A chef figure needs a right hand that seems to hold the blade, fixed on a 16 mm square tube that swings it 30° each way about the elbow up to 187 times a minute, with about 60 m/s² at its middle. Along the tube from the elbow axis, an elastic cuff grips the wrist from 206 to 234 mm, and the blade's M6 bolt stands up at 388 mm, 10 mm across flats, and must stay free for a spanner. Uncut dough passes 29 mm below the tube's axis, cooks lean on the hand with 150 N, it is wiped clean daily, and 300 are made a year.

Light weight matters most, because the hand is thrown back and forth with the tube. Self-skinning foam is light, wipes clean and can be coloured through. It is poured into a two-part mould round a square core.

The core leaves a 16.1 mm channel, in which the hand is glued to the tube. From 244 mm on, the channel is open below, so the tube comes out of the palm under the curled fingers. Leaning presses the foam down on the tube's top: 150 N on about 16 x 110 mm is 0.09 MPa.

The wrist is an oval of 44 x 46 mm and starts at 198 mm, so the cuff sits wholly on it. Its underside, the hand's lowest point, is 16 mm below the axis and passes 13 mm above the dough. The fingertips end near 378 mm, just short of the bolt.

The model, in FreeCAD:

```python
"""Hand. Self-skinning foam; it is glued on the forearm tube, which leaves it under the fingers."""

import math
import FreeCAD as App
import Part
from FreeCAD import Vector

WRIST = (-26, 18, -16, 30)
HAND_X = 198
PALM_SLOT_X = 244  # from here the forearm tube lies in an open groove
PALM_ROWS = [(HAND_X, *WRIST, 1), (236, *WRIST, 1), (258, -31, 19, -13, 33, 0.95), (282, -33, 19, -7, 35, 0.9), (305, -35, 17, 4, 36, 0.85), (318, -33, 14, 14, 34, 0.9), (324, -22, 4, 22, 29, 1)]
FINGERS = [[(292, 6, 24, 9), (318, 8, 27, 9.5), (345, 11, 25, 8), (366, 12, 17, 6.8)], [(292, -6, 25, 9), (320, -6, 28, 9.5), (349, -4, 26, 8), (371, -1, 17, 6.8)],
           [(292, -17, 23, 9), (318, -19, 25, 9), (345, -18, 21, 7.8), (366, -16, 11, 6.5)], [(286, -23, 16, 8), (310, -28, 17, 8), (332, -29, 13, 7), (350, -27, 6, 6)],
           [(244, 2, 12, 10), (268, 15, 14, 12), (294, 24, 15, 9), (317, 25, 12, 7)]]  # x, y, z and radius at each knuckle; the thumb last
FOREARM = 16
FOREARM_X = (30, 402)
HAND_CHANNEL = FOREARM + 0.1


def polar(radius, *angles):
    return [(radius * math.cos(math.radians(a)), radius * math.sin(math.radians(a))) for a in angles]


def running(lengths):
    """The distance from the start to each joint."""
    run = [0]
    for length in lengths:
        run.append(run[-1] + length)
    return run


def eased(rows, count):
    """Rows at even steps, on curves that pass through the given ones and never overshoot them."""
    steps = [math.hypot(b[0] - a[0], max(abs(v - u) for u, v in zip(a[1:], b[1:]))) for a, b in zip(rows, rows[1:])]
    rates = [[(v - u) / h for u, v in zip(a, b)] for a, b, h in zip(rows, rows[1:], steps)]
    slopes = [rates[0], *([2 * p * q / (p + q) if p * q > 0 else 0 for p, q in zip(a, b)] for a, b in zip(rates, rates[1:])), rates[-1]]
    run, out = running(steps), []
    for i in range(count):
        s = i * run[-1] / (count - 1)
        k = min(sum(r <= s for r in run), len(steps)) - 1
        t, h = (s - run[k]) / steps[k], steps[k]
        out.append([(1 + 2 * t) * (1 - t) ** 2 * a + t * (1 - t) ** 2 * h * p + t * t * (3 - 2 * t) * b + t * t * (t - 1) * h * q for a, b, p, q in zip(rows[k], rows[k + 1], slopes[k], slopes[k + 1])])
    return out


def oval(a0, a1, b0, b1, roundness, count):
    """Points at even steps round a rectangle with elliptic corners."""
    a, b, fine = (a1 - a0) / 2, (b1 - b0) / 2, []
    for quarter, (p, q) in enumerate([(1, 1), (-1, 1), (-1, -1), (1, -1)]):
        fine += [(a0 + a + a * (p * (1 - roundness) + roundness * c), b0 + b + b * (q * (1 - roundness) + roundness * s)) for c, s in polar(1, *(90 * quarter + 2 * k for k in range(46)))]
    fine = [(a1, b0 + b), *fine, (a1, b0 + b)]
    run, points = running(math.dist(p, q) for p, q in zip(fine, fine[1:])), []
    for k in range(count):
        s = run[-1] * k / count
        i = sum(r <= s for r in run) - 1
        points.append([u + (v - u) * (s - run[i]) / (run[i + 1] - run[i]) for u, v in zip(fine[i], fine[i + 1])])
    return points


def tube_rings(rows, axis, slices, count):
    """Slices across the axis (0, 1 or 2) through rows."""
    return [[Vector(*p[:axis], row[0], *p[axis:]) for p in oval(*row[1:], count)] for row in eased(rows, slices)]


def lofted(rings):
    """The smooth solid through the slices."""
    def section(ring):
        curve = Part.BSplineCurve()
        curve.interpolate(Points=ring, PeriodicFlag=True, Parameters=[float(k) for k in range(len(ring) + 1)])
        return Part.Wire([curve.toShape()])

    return Part.makeLoft([section(ring) for ring in rings], True, False, False, 8)


def finger(knuckles):
    x, y, z, r = knuckles[-1]
    rows = eased(knuckles, 9) + [(x + r * s, y, z - 0.3 * r * s, r * c) for c, s in polar(1, 30, 55, 75)]
    return lofted([[Vector(x, y + p, z + q) for p, q in polar(r, *range(0, 360, 30))] for x, y, z, r in rows])


def hand_form():
    form = lofted(tube_rings(PALM_ROWS, 0, 18, 28))
    for knuckles in FINGERS:
        form = form.fuse(finger(knuckles)).removeSplitter()
    groove = Part.makeBox(100, HAND_CHANNEL, 30, Vector(PALM_SLOT_X, -HAND_CHANNEL / 2, -30))
    return form.cut(groove)


channel = Part.makeBox(2 * FOREARM_X[1], HAND_CHANNEL, HAND_CHANNEL, Vector(-FOREARM_X[1], -HAND_CHANNEL / 2, -HAND_CHANNEL / 2))
hand = hand_form().cut(channel).removeSplitter()

result = hand
Part.show(result)
```
